The wash head of a plate washer, eight pairs of tubes in a block, hangs on an arm that a lead screw raises and lowers by 22 mm. From the centre of the ball carriage's mounting face (27 mm wide, M3 threads 20 x 15 mm apart), x to the right: the head's rear face is 14.5 mm in front, with M4 threads at x -109 and -73 and dowel seats for 3 mm pins at -116 and -66, all 3 mm up; the screw's axis is at x 66, 6.5 mm in front, with a 22 mm nut flange below (3.5 mm holes 8 mm to either side of the axis, a 10.2 mm collar standing 10 mm up), on which the arm only rests so that the nut can run on alone. Plates pass below left of x -33, 8.2 mm under centre at the lowest position, a cover's edge is 13.5 mm above centre at the highest, and a sensor there needs a trip point at x 34. The motor can push 70 N against the top stop, and the tubes' height matters to 0.1 mm; 1,500 a year.

Head, carriage and screw must stay square to each other, so the arm is one 200 mm bar of aluminium 6061-T6, milled and anodised.

It is 16 mm thick and 24 mm high around carriage and screw. Left of x -24 its underside steps up by 9 mm, which leaves 5 mm over a passing plate. There, 3 N at the tubes bends it by less than 0.01 mm.

A channel 1.5 mm deep and 27.15 mm wide squares the carriage: it is pushed against one wall. Two pressed dowels place the head, and 4.5 mm holes let hand screws hold it from behind.

The lead screw passes through an 11 mm hole. Two M2 threads beside it take shoulder screws on which the nut slides, so the weight of arm and head presses the tubes down, not the motor. At the top stop, 70 N acts 56 mm from the outer carriage screws: 3,920 N mm over about 800 mm³ is 5 MPa. An M3 screw through the arm gives the sensor its trip point.

The part in CadQuery (millimetres):

```python
"""Lift arm. Front is -y, up is z; the centre of the carriage's mounting face lies at x 14, y -1.5, z 12."""

import cadquery as cq

PITCH = {2: 0.4, 3: 0.5, 4: 0.7, 6: 1, 8: 1.25}  # metric coarse threads
CLEAR = {3: 3.4, 4: 4.5}  # clearance holes
DOWEL_TIGHT = 2.98
BAY_MID = -95
NUT_HOLES = (-8, 8)
NUT_BORE = 10.5
CARRIAGE_W = 27
CARRIAGE_HOLES = [(a, b) for a in (-10, 10) for b in (-7.5, 7.5)]
MANIFOLD_SCREWS = (0, 36)
MANIFOLD_PINS = (-7, 43)
MANIFOLD_SEAT = 6
ARM_X, ARM_W, ARM_H, ARM_STEP = (BAY_MID - 11, -10, 94), 16, 24, 9
GUIDE_X = 14
LIFT_FLAG_X = 48
LIFT_X = 80
SINK, REGISTER, REGISTER_ROOM = 5.5, 1.5, 0.15  # counterbores for M3; the carriage is pushed square against one wall of its channel

z, seat, (left, step, right) = ARM_H / 2, ARM_STEP + MANIFOLD_SEAT, ARM_X
carriage = [(GUIDE_X + x, z + dz) for x, dz in CARRIAGE_HOLES]

arm = (
    cq.Workplane("XZ")
    .moveTo(left, ARM_STEP)
    .lineTo(step - 6, ARM_STEP)
    .tangentArcPoint((6, -6), relative=True)
    .lineTo(step, 0)
    .lineTo(right, 0)
    .lineTo(right, ARM_H)
    .lineTo(left, ARM_H)
    .close()
    .extrude(ARM_W)
)

channel = (
    cq.Workplane("XY")
    .box(CARRIAGE_W + REGISTER_ROOM, REGISTER, ARM_H, centered=(True, False, False))
    .translate((GUIDE_X, -REGISTER, 0))
)
arm = arm.cut(channel)

# holes from the fore face
arm = (
    arm.copyWorkplane(cq.Workplane("XZ", origin=(0, -ARM_W, 0)))
    .pushPoints([(BAY_MID + x, seat) for x in MANIFOLD_SCREWS])
    .hole(4.5)
    .pushPoints([(BAY_MID + x, seat) for x in MANIFOLD_PINS])
    .hole(DOWEL_TIGHT, 8)
    .pushPoints(carriage)
    .cboreHole(CLEAR[3], 6, SINK)
    .pushPoints([(LIFT_FLAG_X, z)])
    .cboreHole(3, 6, SINK)  # M3 for the screw whose tip is the home flag
)

# lift nut: its bore, and tapped holes from below
arm = (
    arm.copyWorkplane(cq.Workplane("XY", origin=(LIFT_X, -ARM_W / 2, 0)))
    .circle((NUT_BORE + 0.5) / 2)
    .cutBlind(ARM_H)
    .pushPoints([(x, 0) for x in NUT_HOLES])
    .circle(2 / 2)
    .cutBlind(5)
    .pushPoints([(x, 0) for x in NUT_HOLES])
    .circle((2 - PITCH[2]) / 2)
    .cutBlind(5 + 2 * PITCH[2])
)

result = arm
```
